Four upright air cylinders stand on the long sills of a welding cell, and each needs a seat there; at 150 cells a year that is 600 seats. The sill is a 50.8 mm square tube with a 3.2 mm wall, and the cylinder's axis lies 18 mm inboard of the sill's centre line, so its 78 by 36 mm foot hangs over the edge by 11 mm. The foot is 6 mm thick and held from above by two M6 × 16 screws, 60 mm apart along the sill. The cylinder can press down with 480 N if its load jams, and the seat is welded to the sill.

The tube's wall can't take the screws: 3.2 mm holds only about three turns of an M6 thread, and right beside the rounded corner at that. So the thread goes into a plate of its own, 12.7 mm thick. The screws enter it by 10 mm and never reach the sill, which needs no holes.

The plate is 80 by 62 mm. It reaches 38 mm outward from the cylinder's axis and 24 mm inward, so 45 mm of its width lies on the sill for welding while the whole foot is supported. The cylinder's axis is still 7 mm inside the sill's edge, so a jammed load presses on the tube and does not tip the plate.

S235 welds to the sill without fuss. The outline is laser-cut with 4 mm corners; the two holes are drilled and tapped right through, which lets chips fall out. The piece is small enough to tumble, so its edges need no handwork.

CAD program (OpenSCAD, mm):

```openscad
// Lift pad.

$fn = 96;

PLATE = 6.35;
LIFT_SCREWS = [for (x = [-30, 30]) [x, 0]];
LIFT_SCREW_D = 6;
eps = 0.01;

// A rectangle with round corners.
module oblong(a0, a1, b0, b1, r) {
    hull()
        for (x = [a0 + r, a1 - r], y = [b0 + r, b1 - r])
            translate([x, y]) circle(r);
}

difference() {
    linear_extrude(2 * PLATE)
        oblong(-40, 40, -38, 24, 4);

    for (p = LIFT_SCREWS)
        translate([p[0], p[1], -eps])
            cylinder(d = LIFT_SCREW_D, h = 2 * PLATE + 2 * eps);
}
```
